This is the upright side member of a small sliding door at the back of a showcase. A door has two, and there are four doors, so 240 a year. One pattern should serve both sides of every door.

- The door stands in a floor groove 5 mm deep and 11.5 wide. The head rail is 313 mm above that groove's floor and has a groove 12 deep and 11.5 wide.
- The door must lift out without tools.
- A second door passes in a parallel track, 22 mm away.
- The top and bottom rails have tenons 6.6 mm thick and 17.5 long, at mid-thickness. A mirror and its backing, 6 mm together, fill the frame.
- The two middle doors shut against a block in the floor groove, 20 long and 3.5 high, and should then be 1 mm apart.

The door weighs about 1.7 kg and is pushed with the fingers from behind.

Two passing doors 22 mm apart limit the thickness, so the stile is 18 mm mahogany, which leaves 4 mm between them. It is 50 mm wide and 318 long, sawn and routed.

At 318 mm it stands 5 mm into the head groove and has 7 mm left above. Lifting it 5 mm frees the foot, which then swings out. Each end is cut back to a tongue 10 mm thick and 12 long, flush with the outer face, with 1.5 mm of play in the groove.

One groove, 18 deep and 6.8 wide, takes the tenons, the mirror and its backing.

The outer edge is notched at both ends, 5 mm high and 9.5 deep. Two notches and the 1 mm gap make up the 20 mm block. Having them at both ends lets the stile be turned round for either side.

A handle would hit the next door, so there is a finger recess, 18 mm wide and 8 deep, which leaves 10 mm of wood behind it.

The part in FreeCAD (millimetres):

```python
"""Upper stile, lying flat: its length runs along x from the middle, the door's outer face is on top and the outer edge is at y = 0."""

import FreeCAD as App
import Part
from FreeCAD import Vector

HEIGHT = 1095
FIT = 0.2
TIER_Z = 695
DOOR_T = 18
TONGUE = 10
TRACK_DEPTH = 5
UPPER_HEAD = 12
UPPER_TRACK_H = 23
STOP_L, STOP_R, DOOR_GAP = 20, 1.5, 1  # the middle doors shut against a block in their groove
PANEL_GROOVE = 18
TENON_T = 6.6
UPPER_STILE = 50
PULL_D, PULL_DEPTH, PULL_IN = 18, 8, 17
SILL_H = 45
TOP_H = 24
TOP_Z, SILL_Z = HEIGHT - TOP_H, TIER_Z + SILL_H
UPPER_DOOR_Z = SILL_Z + UPPER_TRACK_H - TRACK_DEPTH
UPPER_DOOR_H = TOP_Z + TRACK_DEPTH - UPPER_DOOR_Z
PANEL_SLOT = TENON_T + FIT
STOP_NOTCH = (STOP_L - DOOR_GAP) / 2
SIDES = (-1, 1)


def door_member(length, width):
    groove = Part.makeBox(
        length, 2 * PANEL_GROOVE, PANEL_SLOT,
        Vector(-length / 2, width - PANEL_GROOVE, (DOOR_T - PANEL_SLOT) / 2),
    )
    return Part.makeBox(length, width, DOOR_T, Vector(-length / 2, 0, 0)).cut(groove)


def door_stile(height, stile, head):
    shape = door_member(height, stile)
    for k in SIDES:
        end = k * height / 2
        # leaves the tongues
        rebate = Part.makeBox(2 * head, stile, DOOR_T - TONGUE, Vector(end - head, 0, 0))
        # notches for the door stop, at both ends so that the stile has no hand
        notch = Part.makeBox(
            2 * TRACK_DEPTH, 2 * STOP_NOTCH, DOOR_T,
            Vector(end - TRACK_DEPTH, -STOP_NOTCH, 0),
        )
        upright = [e for e in notch.Edges if abs(e.tangentAt(e.FirstParameter).z) > 0.9]
        notch = notch.makeFillet(STOP_R, upright)
        shape = shape.cut(rebate).cut(notch)
    return shape


blank = door_stile(UPPER_DOOR_H, UPPER_STILE, UPPER_HEAD)

pull = Part.makeCylinder(PULL_D / 2, PULL_DEPTH, Vector(0, PULL_IN, DOOR_T - PULL_DEPTH))
result = blank.cut(pull).removeSplitter()
Part.show(result)
```
